In the front cap of a pneumatic cylinder, the rod seal sits in a pocket that is open toward the piston. Something must keep it there, let air past, and serve as the stop for the outward stroke.

Datum: a shoulder in the cap's bore, positive toward the seal.
- Before the shoulder the bore is 17.6 H7; after it, 16.5 mm.
- The seal's pocket, 16 mm across, starts at +2.4 mm. The seal's lips begin at +2.8 mm and must stay free to spread.
- Air enters through a 1 mm hole at +1.1 mm and must reach the piston along the 12 mm rod.
- The rod may not touch this part.
- The piston's soft cushion, 16.6 mm across, lands at −1.5 mm. It pushes with up to 327 N toward the shoulder.
- Air at up to 10 bar, 0 to 60 °C.

One per cylinder, 4,000 a year.

It is a small ring with concentric steps, so I turn it from 6061-T6 bar and face the parted side.

The rim is 17.65 mm across for a light press in the 17.6 mm seat, and 1.5 mm thick, so its free face is exactly where the cushion lands. Each landing drives the ring onto its shoulder rather than out. After the rim's lead-in, about 23 mm² of shoulder carry the 327 N, or 14 MPa.

A nose 14.6 mm across reaches to the start of the seal's pocket, 3.9 mm from the landing face. It stops 0.4 mm short of the lips, so it holds the seal in without pressing on it.

The nose leaves 0.95 mm all round to the 16.5 mm bore. Air flows there, over the nose's end and down through the 13 mm bore, which clears the rod by 0.5 mm a side. That bore is chamfered at the landing face.

CAD program (build123d, mm):

```python
"""Seal retainer. z = 0 is the face that the front cushion lands on, which drives it against its shoulder. The nose keeps the rod seal in its seat."""

from math import radians, tan
from build123d import *

STROKE = 15
BARREL_L = 28
CAP_T = 12.5
BOSS_H = 11.5
LEAD = 0.3  # length of the rim's lead-in, and size of the bore's chamfer; the cap's bush seat has it too, so it also sets where the nose ends
LEAD_ANGLE = 25  # slope of the rim's lead-in, from the axis
SPIGOT_L = 2.6
WIPER_SINK = 1.7
WIPER_H = 3
BUSH_L = 10
WEB_T = 0.8
CUP_SEAT_W = 2.4
RETAINER_SEAT_D, RETAINER_PRESS, RETAINER_T = 17.6, 0.05, 1.5  # seat H7
RETAINER_BORE, NOSE_D = 13, 14.6  # the air passes over the nose and down along the rod
LAND = 0.8
WEAR_SEAT_W = 2.5
GROOVE_W = 2.5
MAGNET_T = 2
MAGNET_PLAY = 0.1
DISC_T = 1.5
PISTON_EDGE = 0.2
FRONT_CUSHION_T = 1.3
LEAD_SLOPE = tan(radians(LEAD_ANGLE))
FRONT_Z = CAP_T + BARREL_L
FRONT_H = CAP_T + BOSS_H
WIPER_AT = FRONT_H - WIPER_SINK - WIPER_H
BUSH_TOP = WIPER_AT - LEAD
BUSH_AT = BUSH_TOP - BUSH_L
CUP_TOP = BUSH_AT - WEB_T
NOSE_TOP = CUP_TOP - CUP_SEAT_W
GROOVE_AT = LAND + WEAR_SEAT_W + LAND
MAGNET_AT = GROOVE_AT + GROOVE_W + LAND
HUB_L = MAGNET_T + MAGNET_PLAY
PISTON_H = MAGNET_AT + HUB_L
PISTON_Z = CAP_T + SPIGOT_L + STROKE
SHOULDER_Z = PISTON_Z + PISTON_H + DISC_T
NEST_TOP = SHOULDER_Z + FRONT_CUSHION_T - FRONT_Z
RETAINER_H = NOSE_TOP - NEST_TOP
UP = (Align.CENTER, Align.CENTER, Align.MIN)


def half_section(*corners):
    """A sketch to revolve about Z, through corners (diameter, z)."""
    with BuildSketch(Plane.XZ) as sketch:
        with BuildLine():
            Polyline([(d / 2, z) for d, z in corners], close=True)
        make_face()
    return sketch.sketch


def rims(part, *places):
    """The circular edges at places (diameter, z)."""
    circles = part.edges().filter_by(GeomType.CIRCLE)
    return [min(circles, key=lambda e: abs(e.radius - d / 2) + (e.arc_center - Vector(0, 0, z)).length) for d, z in places]


rim = RETAINER_SEAT_D + RETAINER_PRESS
with BuildPart() as retainer:
    revolve(half_section((0, 0), (rim, 0), (rim, RETAINER_T - LEAD), (rim - 2 * LEAD * LEAD_SLOPE, RETAINER_T), (0, RETAINER_T)), Axis.Z)
    Cylinder(NOSE_D / 2, RETAINER_H, align=UP)
    Hole(RETAINER_BORE / 2)
    chamfer(rims(retainer, (NOSE_D, RETAINER_H)), PISTON_EDGE)
    chamfer(rims(retainer, (RETAINER_BORE, 0)), LEAD)

result = retainer.part
```
